An inductive switch on a gripper must see when a jaw reaches a chosen opening. This piece is its target, carried in the jaw's tail and moved along by a screw.
- Slot in the jaw: 7.6 mm bore with a 5 mm wide neck, open upward. The jaw's top is 7.5 mm above the bore's axis.
- Overhead, the housing leaves 7.8 mm above the axis, and 9.1 mm in an 8 mm wide way near its end.
- Switch: 8 mm diameter, looking down from above, 1.5 mm to one side of the bore's axis.
- Screw: M4 on the bore's axis, fixed lengthwise, its tip 1 mm inside the jaw's end.
- The target point must be adjustable from 18.75 mm inside the jaw's end to 4.75 mm beyond it, and must not turn.
- The screw's tip must stay open to a hex key.
- 1,200 a year.

The target has to be steel for the switch to see it well, and free-cutting steel taps cleanly. The piece is its own nut: a 7.5 mm barrel slides in the bore, and a 4.8 mm web in the neck stops it from turning.

Only the last 3.5 mm rises to 8.7 mm above the axis, as a nose for the switch. The rest stays at 7.3 mm, below the jaw's top, so it passes under the low roof.

The length is 15 mm. M4 thread takes the 8 mm at the tail, and a 4.5 mm bore in front lets the key through to the screw. Set fully out, the tail is 8.5 mm inside the jaw, and about 7 mm of thread still holds.

The whole section is milled upright from flat bar in one set-up. A round waist between barrel and web clears the slot's edges. Tumbling and blackening finish it.

The part in CadQuery (millimetres):

```python
"""Switch cam. It lies along x, from its tail at 0 to its nose."""

import math
import cadquery as cq

MOUTH = 0.3
EDGE = 0.3  # broken edges
KEYHOLE_D, KEYHOLE_NECK, CAM_PLAY = 7.6, 5, 0.1
CAM_LENGTH, CAM_BACK, NOSE_TOP = 15, 7.3, 8.7  # the two heights are over its axis
NOSE_LENGTH, CAM_WAIST_R = 3.5, 2.2
CAM_THREAD, CAM_THREAD_LENGTH, CAM_BORE_D = 4, 8, 4.5

CAM_D, CAM_WEB = KEYHOLE_D - CAM_PLAY, KEYHOLE_NECK - 2 * CAM_PLAY
WAIST_CENTRE, WAIST_LOW = ((CAM_D / 2 + reach) * math.sqrt(0.5) for reach in (CAM_WAIST_R, 0))
WAIST_HIGH = WAIST_CENTRE + math.sqrt(CAM_WAIST_R ** 2 - (WAIST_CENTRE - CAM_WEB / 2) ** 2)

web = CAM_WEB / 2
waist = WAIST_CENTRE - CAM_WAIST_R

cam = (
    cq.Workplane("YZ")
    .moveTo(-WAIST_LOW, WAIST_LOW)
    .threePointArc((0, -CAM_D / 2), (WAIST_LOW, WAIST_LOW))
    .threePointArc((waist, WAIST_CENTRE), (web, WAIST_HIGH))
    .lineTo(web, NOSE_TOP)
    .lineTo(-web, NOSE_TOP)
    .lineTo(-web, WAIST_HIGH)
    .threePointArc((-waist, WAIST_CENTRE), (-WAIST_LOW, WAIST_LOW))
    .close()
    .extrude(CAM_LENGTH)
)

back = cq.Workplane("XY", origin=(0, 0, CAM_BACK)).box(
    CAM_LENGTH - NOSE_LENGTH, 2 * CAM_D, NOSE_TOP - CAM_BACK, centered=(False, True, False)
)
cam = cam.cut(back).faces("<X or >X").edges().chamfer(EDGE)

bore = (
    cq.Workplane("XY")
    .polyline([
        (0, 0),
        (0, CAM_THREAD / 2 + MOUTH),
        (MOUTH, CAM_THREAD / 2),
        (CAM_THREAD_LENGTH, CAM_THREAD / 2),
        (CAM_THREAD_LENGTH, CAM_BORE_D / 2),
        (CAM_LENGTH - MOUTH, CAM_BORE_D / 2),
        (CAM_LENGTH, CAM_BORE_D / 2 + MOUTH),
        (CAM_LENGTH, 0),
    ])
    .close()
    .revolve(360, (0, 0, 0), (1, 0, 0))
)

result = cam.cut(bore)
```
